On the user's side of a walking-assist robot, a separate panel carries the stop button and battery lamps. It fills an opening in a 7 mm thick body cover. Datum: floor, middle line, y ahead.

- Half of the panel's edge: tangent arcs through (x, z) = (0, 527), (60, 549), (124, 638) and (156, 800), then on to the top at 864, where the panel meets the neck cover at a seam centred on y = -65. The gap to both covers is 1.5 mm, and the outsides must be flush.
- Stop button: 19 mm barrel at z = 665. Five 5 mm lamps on an arc below it.
- Two frame brackets offer M5 screws from inside, at (±50, -130, 750).
- The panel is also bonded to the cover.
- Rail posts, 22 mm thick, pass its top corners at (±144, -67).
- A user may strike the button hard.
- Five a year.

Here a curved skin, thick bosses and bonding lugs meet in one piece. Printing in PA12 gives all three without a mould; a formed sheet would need every boss glued on.

The skin is 7 mm thick, like the cover beside it, and follows the same surface. Two blocks 36 mm square grow from its back to the bracket faces. Each has a hole for an M5 insert, so the panel is screwed from inside and no head shows.

Four lugs, 40 x 30 mm and 4.8 mm thick, reach behind the cover's edge near the tip and the flanks, with 0.2 mm left for glue. They set the panel flush. A blow on the button presses the two blocks on their brackets and pulls all four lugs away from the cover's back, where only the glue holds them.

Holes are printed 0.3 mm over size, 19.3 mm for the button and 5.3 mm for the lamps. The top corners are scooped at 38 mm diameter, at least 6 mm clear of each rail post.

The part in FreeCAD (millimetres):

```python
"""Chest panel."""

import math
import FreeCAD as App
import Part
from FreeCAD import Vector

PRINT_PLAY = 0.3
SIDES = (1, -1)
DECK_T = (10, 8, 8, 8, 8)
POST_SHORT = 137
POST_LONG = 181
BASE_UNDER = 125
DECK_TOP = [BASE_UNDER + sum(DECK_T[:k + 1]) + sum((POST_SHORT, POST_SHORT, POST_LONG, POST_LONG)[:k]) for k in range(5)]
DECK_UNDER = [top - t for top, t in zip(DECK_TOP, DECK_T)]
WALL = 7
PART_Y = -65  # seam between the front and the rear covers
RUN_OUT = 9  # the form goes on past the seam and is trimmed there
DRAFT = 4
BODY_ROWS = [
    (0, 331, 193, 18, 72, 115, 44, 386, 4.6),
    (55, 337, 194, 18, 72, 120, 48, 388, 4.6),
    (112, 348, 190, 17, 72, 135, 52, 388, 4.0),
    (146, 358, 184, 12, 76, 145, 86, 387, 3.5),
    (166, 363, 180, 8, 88, 151, 159, 386, 3.2),
    (206, 369, 176, 3, 126, 155, 196, 384, 2.8),
    (284, 367, 171, 0, 158, 146, 190, 379, 2.5),
    (375, 354, 165, 0, 164, 138, 164, 373, 2.4),
    (468, 329, 139, 0, 163, 119, 142, 365, 2.4),
    (570, 314, 117, 0, 162, 104, 124, 348, 2.4),
    (680, 312, 105, 0, 162, 95, 109, 300, 2.6),
    (775, 309, 98, 0, 162, 90, 100, 245, 2.8),
    (834, 296, 83, 0, 160, 78, 86, 209, 2.8),
    (860, 260, 45, 0, 154, 43, 47, 115, 2.7),
    (864, 210, 4, 0, 140, 4, 4, 4, 2.6)]
SEAM = 1.5
BOND = 0.2
CHEST_LAPS, LAP_W, LAP_H, LAP_T = ((60, 549), (139, 700)), 40, 30, 5  # x and z where the chest panel is bonded behind the body's edge
SHIELD = ((0, 527), (60, 549), (124, 638), (156, 800))  # half of the chest panel's edge, x and z: tangent arcs from its tip
SCOOP_D = 38
BUTTON_Z = 665
LAMP_Z, LAMP_ARC, LAMP_STEP, LAMP_D = 631, 55, 12, 5  # five lamps on an arc under the button
BRACKET_EYE = 45
PADS = [(50, -130, 4), (-50, -130, 4)]
PAD_W = 36
INSERT_L = 8
RAIL_POST_X = 144
BUTTON_BARREL = 19


def blend(rows, t):
    """The smooth curve that the rows guide, from the first (t = 0) to the last (t = 1)."""
    last = len(rows) - 1
    k = min(int(t * last), last - 1)
    s = t * last - k
    ends = [[2 * a - b for a, b in zip(rows[i], rows[j])] for i, j in ((0, 1), (-1, -2))]
    near = [ends[0], *rows, ends[1]][k:k + 4]
    weights = ((1 - s) ** 3, 3 * s ** 3 - 6 * s * s + 4, -3 * s ** 3 + 3 * s * s + 3 * s + 1, s ** 3)
    return [sum(w * v for w, v in zip(weights, column)) / 6 for column in zip(*near)]


def plan(v):
    """Height and guide points (x, depth) of one level section of the rear."""
    z, half, lobe, tuck, crease_x, crease, belly = blend(BODY_ROWS, v)[:7]
    lean, wide = math.tan(math.radians(DRAFT)), half - crease_x
    guides = [(half, 0), (half - 0.3 * lean * lobe - 0.3 * tuck, 0.3 * lobe), (half - 0.04 * wide - 0.6 * lean * lobe - tuck, 0.62 * lobe),
              (half - 0.2 * wide - tuck, 0.94 * lobe), (half - 0.48 * wide, 1.02 * lobe), (crease_x + 0.24 * wide, 0.8 * lobe + 0.2 * crease),
              (crease_x + 14, 0.25 * lobe + 0.75 * crease), (crease_x, crease), (crease_x - 14, 0.75 * crease + 0.25 * belly),
              (0.68 * crease_x, 0.2 * crease + 0.8 * belly), (0.34 * crease_x, belly), (0, belly)]
    return z, guides + [(-x, depth) for x, depth in guides[-2::-1]]


def skin_point(u, v):
    z, guides = plan(min(max(v, 0), 1))
    x, depth = blend(guides, min(max(u, 0), 1))
    return Vector(x, PART_Y + RUN_OUT - depth, z)


def skin_normal(u, v, step=1e-4):
    along = skin_point(u + step, v) - skin_point(u - step, v)
    rising = skin_point(u, v + step) - skin_point(u, v - step)
    return rising.cross(along).normalize()


def where(rising, value):
    """The t between 0 and 1 at which a rising function has that value."""
    low, high = 0, 1
    for _ in range(30):
        low, high = ((low + high) / 2, high) if rising((low + high) / 2) < value else (low, (low + high) / 2)
    return low


def on_skin(x, z):
    """The placement that touches the skin at that x and height; its z points out."""
    v = where(lambda t: plan(t)[0], z)
    u = where(lambda t: -skin_point(t, v).x, -x)
    normal = skin_normal(u, v)
    up = Vector(0, 0, 1)
    return App.Placement(skin_point(u, v), App.Rotation(up.cross(normal), up, normal, "ZXY"))


def skin(depth):
    """The rear half of the body as one solid, lying that deep under the outside."""
    across, levels, sections = 66, 70, []
    for j in range(levels + 1):
        spots = [(i / across, j / levels) for i in range(across + 1)]
        points = [skin_point(*s) - (skin_normal(*s) if j < levels else Vector(0, 0, 1)) * depth for s in spots]
        points = [Vector(p.x, p.y if 0 < i < across else PART_Y + RUN_OUT, p.z if j else 0) for i, p in enumerate(points)]
        curve = Part.BSplineCurve()
        curve.interpolate(Points=points, Parameters=[float(i) for i in range(across + 1)])
        sections.append(Part.Wire([curve.toShape(), Part.makeLine(points[-1], points[0])]))
    return Part.makeLoft(sections, True, False, False, 8)


def band(low, high, half_width, bosses):
    """The cover's wall between two heights, from the seam outward."""
    room = Part.makeBox(2 * half_width, 500, high - low, Vector(-half_width, PART_Y - SEAM / 2 - 500, low))
    return skin(0).common(room).cut(skin(WALL).cut(bosses))


def shield():
    """The chest panel's outline in x and z."""
    corners = [Vector(x, 0, z) for x, z in SHIELD]
    tangent = Vector(1, 0, 0)
    right = [corners[0]]  # ends and middles of the arcs in turn, then the top corner
    for start, end in zip(corners, corners[1:]):
        length = (end - start).Length
        chord = (end - start) * (1 / length)
        turn = tangent.dot(chord)
        right += [start + (tangent + chord) * (length / 2 / (1 + turn)), end]
        tangent = chord * (2 * turn) - tangent
    right.append(right[-1] + tangent * 100)
    left = [Vector(-p.x, 0, p.z) for p in right]
    return Part.Face(Part.Wire([
        Part.Arc(left[2], right[0], right[2]).toShape(),
        Part.Arc(right[2], right[3], right[4]).toShape(),
        Part.Arc(right[4], right[5], right[6]).toShape(),
        Part.makeLine(right[6], right[7]),
        Part.makeLine(right[7], left[7]),
        Part.makeLine(left[7], left[6]),
        Part.Arc(left[6], left[5], left[4]).toShape(),
        Part.Arc(left[4], left[3], left[2]).toShape()]))


def button_seat():
    return on_skin(0, BUTTON_Z)


def lamp_seats():
    turns = [math.radians(k * LAMP_STEP) for k in range(-2, 3)]
    return [on_skin(LAMP_ARC * math.sin(t), LAMP_Z + LAMP_ARC * (1 - math.cos(t))) for t in turns]


def rounded_block(width, height, radius, length, seat):
    """A block with rounded corners that stands centred on a seat."""
    block = Part.makeBox(width, height, length, Vector(-width / 2, -height / 2, 0))
    block = block.makeFillet(radius, [e for e in block.Edges if e.BoundBox.ZLength > length / 2])
    return block.transformed(seat.toMatrix())


def lap_blocks(grow):
    """Blocks astride the chest panel's edge, from behind the wall out through the skin."""
    inward = App.Placement(Vector(0, 0, -WALL - LAP_T - grow), App.Rotation())
    return [rounded_block(LAP_W + 2 * grow, LAP_H + 2 * grow, 5 + grow, 3 * WALL, on_skin(s * x, z) * inward)
            for x, z in CHEST_LAPS for s in SIDES]


def pad_blocks():
    """Blocks behind the panel's inserts, running out through the skin."""
    blocks = []
    for x, y, deck in PADS:
        mouth = Vector(x, y, DECK_UNDER[deck] - BRACKET_EYE)
        block = rounded_block(PAD_W, PAD_W, 6, 80, App.Placement(mouth, App.Rotation(Vector(1, 0, 0), 90)))
        blocks.append(block.cut(Part.makeCylinder(3, INSERT_L + 2, mouth, Vector(0, -1, 0))))
    return blocks


def seat_hole(diameter, seat):
    """A cutter through the wall, square to the skin."""
    return Part.makeCylinder(diameter / 2, 4 * WALL, Vector(0, 0, -2 * WALL)).transformed(seat.toMatrix())


panel = band(SHIELD[0][1] - 10, 900, 180, pad_blocks() + lap_blocks(-1))
panel = panel.common(shield().extrude(Vector(0, -300, 0)))

lap_skin = skin(WALL + BOND)
panel = panel.fuse([block.common(lap_skin) for block in lap_blocks(0)])

cutters = [Part.makeCylinder(SCOOP_D / 2, 100, Vector(s * RAIL_POST_X, PART_Y, DECK_TOP[4])) for s in SIDES]
cutters.append(seat_hole(BUTTON_BARREL + PRINT_PLAY, button_seat()))
cutters += [seat_hole(LAMP_D + PRINT_PLAY, seat) for seat in lamp_seats()]

result = panel.cut(cutters).removeSplitter()
Part.show(result)
```
